- Stationary half of a contactor's magnet. It draws in an armature over 7 mm, then holds it against 20 + 42 + 1 = 63 N of springs, up to 30 times an hour.
- Datum: the plane and centre of the pole faces.
- Armature: 22 mm thick and 64 mm long, with an 18 mm middle pole and 10 mm outer poles centred at ±27 mm. Its middle pole is 0.2 mm short.
- Coil: 3,400 turns at 400 V, 50 Hz. The bobbin's bore narrows to 22.3 × 18.3 mm. Its flange is 43 mm along the core and rests 24 mm below the datum.
- Two copper rings, 1.5 mm thick, each enclose the outer half of an outer pole. Their inner webs, 1.8 mm wide, cross the poles at ±26 mm, below the faces.
- Frame: a 22.4 × 64.4 mm nest, with its floor 37.5 mm below the datum and a foam pad on it. Its long sides reach only ±16 mm from the middle, which leaves room for rivet heads beyond them.
- Up to 130 °C, estimated.
- 20,000 a year.

The core must carry alternating flux and meet the armature without gaps. Solid steel would heat from eddy currents, so I stack stamped 0.5 mm sheets of M400-50A to 22 mm and rivet them.

The centre leg is 22 × 18 mm, of which about 96% is steel and the rest coating and air: 400 / (4.44 × 50 × 3,400 × 0.00038) = 1.39 T. Each outer leg carries half that flux, which needs 9 mm at equal density. I make the legs 10 mm and the yoke 11 mm. The windows are 13 mm wide, which leaves the bobbin's flange 0.5 mm at each side.

A slot 2 mm deep crosses each outer pole for its ring. It is 2 mm wide at the mouth and 2.5 mm at the floor, so copper spread into it cannot lift out.

The two 3.1 mm rivet holes lie under the outer legs, where the steel is deeper than in the yoke alone. After riveting, all three pole faces are ground in one plane, because steps between sheets would leave air gaps.

The model, in CadQuery:

```python
"""Fixed core. z = 0 is the back of the yoke; the pole faces, which are the brief's datum, lie at z = 35."""

import cadquery as cq

CORE_L, STACK, CENTRE_LEG, OUTER_LEG, YOKE = 64, 22, 18, 10, 11
CORE_H = 35
RIVET_Y = 24
RING = (25.8, 8.8)
RING_WEB = 1.8
RING_Y = 29.5
RING_SLOT = 2
DOVETAIL = 0.25
PIN_HOLE = 3.1
SIDES = (1, -1)


def e_core(height, holes):
    window = (CORE_L - CENTRE_LEG) / 2 - OUTER_LEG
    windows = (
        cq.Workplane("XY")
        .workplane(offset=YOKE)
        .pushPoints([(0, s * (CENTRE_LEG + window) / 2) for s in SIDES])
        .rect(STACK, window)
        .extrude(height - YOKE)
    )
    pins = (
        cq.Workplane("YZ")
        .pushPoints([(y, YOKE / 2) for y in holes])
        .circle(PIN_HOLE / 2)
        .extrude(STACK / 2, both=True)
    )
    return (
        cq.Workplane("XY")
        .box(STACK, CORE_L, height, centered=(True, True, False))
        .cut(windows)
        .cut(pins)
    )


def dovetail(y, z, height):
    """The slot of a shading ring, from its floor at (y, z) up to height."""
    floor = RING_SLOT / 2 + DOVETAIL
    top = floor - DOVETAIL * height / RING_SLOT
    return (
        cq.Workplane("YZ", origin=(0, y, z))
        .polyline([(-floor, 0), (floor, 0), (top, height), (-top, height)])
        .close()
        .extrude(STACK / 2, both=True)
    )


result = e_core(CORE_H, (RIVET_Y, -RIVET_Y))
for s in SIDES:
    result = result.cut(dovetail(s * (RING_Y - (RING[1] - RING_WEB) / 2), CORE_H - RING_SLOT, RING_SLOT))
```
